A track module rocks on its suspension arm, and this peg ends the rocking at 20° either way. It sits in the arm's 25 mm end plate, 115 mm from the pivot, and reaches into a curved slot in the module's 20 mm side plate. The gap between the two plates is 5 mm. Beyond the side plate the track's wheels turn, so nothing may stand out there. Hole and slot will be cut to suit your diameter, up to 45 mm.

When the module's sprocket hits a kerb, the slot's end pushes the peg sideways with 74 kN. Mud gets in, and nobody will inspect it often. We build 160 a year.

The peg is a short cantilever. With 19 mm of it inside the slot, the push acts about 14.5 mm from the arm's face, so 74 kN makes 1,070 N m. At 40 mm diameter that is 170 MPa, half the yield of S355. At 36 mm it would be 234 MPa, too near for a shock load.

It stands 24 mm out of the arm, which stops it 1 mm short of the side plate's far face. At the other end it fills 22 of the plate's 25 mm and leaves a 3 mm recess for a weld.

So it is a plain bar, 46 mm long, turned and faced, with a 1 mm chamfer at each end that leads it into hole and slot. S355 is easy to weld.

The part in CadQuery (millimetres):

```python
"""Stop peg."""

import cadquery as cq

ARM_END_T = 25
PEG_D = 40
PEG_L = 24


peg = (
    cq.Workplane("XY", origin=(0, 0, 3 - ARM_END_T))
    .circle(PEG_D / 2)
    .extrude(PEG_L - (3 - ARM_END_T))
    .faces("<Z or >Z")
    .edges()
    .chamfer(1)
)

result = peg
```
